Propeller guards on a spraying drone are made of hoops joined by thin upright rods, and this fitting joins one rod's end to a hoop. The hoop is a 6 mm tube bent to a radius of 347 mm; the rod is 5 mm across and stands at right angles to it, ending 4.6 mm from the hoop's centreline. The hoop arrives from the side opposite the rod, and must stay in place while adhesive sets in both joints. A 50 N push on a rod's middle puts 25 N across each fitting. Weight counts, since a drone carries 128 of them: 3,840 a year, outdoors in farm chemicals.

At 3,840 a year, a small aluminium mould pays, and PA6 is springy enough for a snap fit. The fitting is a C over the hoop with a socket on its back.

The C's bore is 6.1 mm. Over its 9 mm length the hoop curves by only 0.03 mm, so a straight bore fits and leaves a film of adhesive. The mouth is 5.3 mm wide: it springs open 0.7 mm for the hoop, then holds it while the joint sets.

The rod's socket is 5.2 mm wide and 8.4 mm deep, with a lead-in at its mouth. Its floor is 4.6 mm from the hoop's centre, which leaves about 1.5 mm of plastic between the two bores. Socket and C both have walls of 1.3 mm, so they cool evenly and weigh little. The C tapers 1° each way from its middle, inside and out, to leave the mould.

The part in CadQuery (millimetres):

```python
"""Upright tee."""

from math import sqrt
import cadquery as cq

LEAD_IN = 0.5
HOOP_D = 6
ROD_HOLE = 5.2
CLIP_D, CLIP_WALL, CLIP_L, CLIP_MOUTH, CLIP_SEAT, CLIP_REACH, DRAFT = 8.7, 1.3, 9, 5.3, 4.6, 13, 1


def clip_socket():
    """A rod's socket, up from its mouth at the foot of the clip, with a lead-in."""
    r = ROD_HOLE / 2
    return (
        cq.Workplane("XZ")
        .polyline([
            (0, -CLIP_REACH),
            (r + LEAD_IN, -CLIP_REACH),
            (r, -CLIP_REACH + LEAD_IN),
            (r, -CLIP_SEAT),
            (0, -CLIP_SEAT),
        ])
        .close()
        .revolve(360, (0, 0, 0), (0, 1, 0))
    )


def hoop_clip(bore):
    """A C that snaps over the hoop (along x), on a socket for a rod (along -z)."""
    r = bore / 2
    lip = sqrt(r * r - CLIP_MOUTH ** 2 / 4)
    body = cq.Workplane("YZ").circle(CLIP_D / 2).extrude(CLIP_L / 2, both=True, taper=DRAFT)
    stem = cq.Workplane("XY").circle(ROD_HOLE / 2 + CLIP_WALL).extrude(-CLIP_REACH)
    seat = (
        cq.Workplane("YZ")
        .moveTo(-CLIP_MOUTH / 2, lip)
        .threePointArc((0, -r), (CLIP_MOUTH / 2, lip))
        .lineTo(CLIP_MOUTH / 2, lip + 0.4)
        .lineTo(r + 1.6, lip + 4)
        .lineTo(-r - 1.6, lip + 4)
        .lineTo(-CLIP_MOUTH / 2, lip + 0.4)
        .close()
        .extrude(CLIP_L / 2, both=True, taper=-DRAFT)
    )
    return body.union(stem).cut(seat).cut(clip_socket())


result = hoop_clip(HOOP_D + 0.1)
```
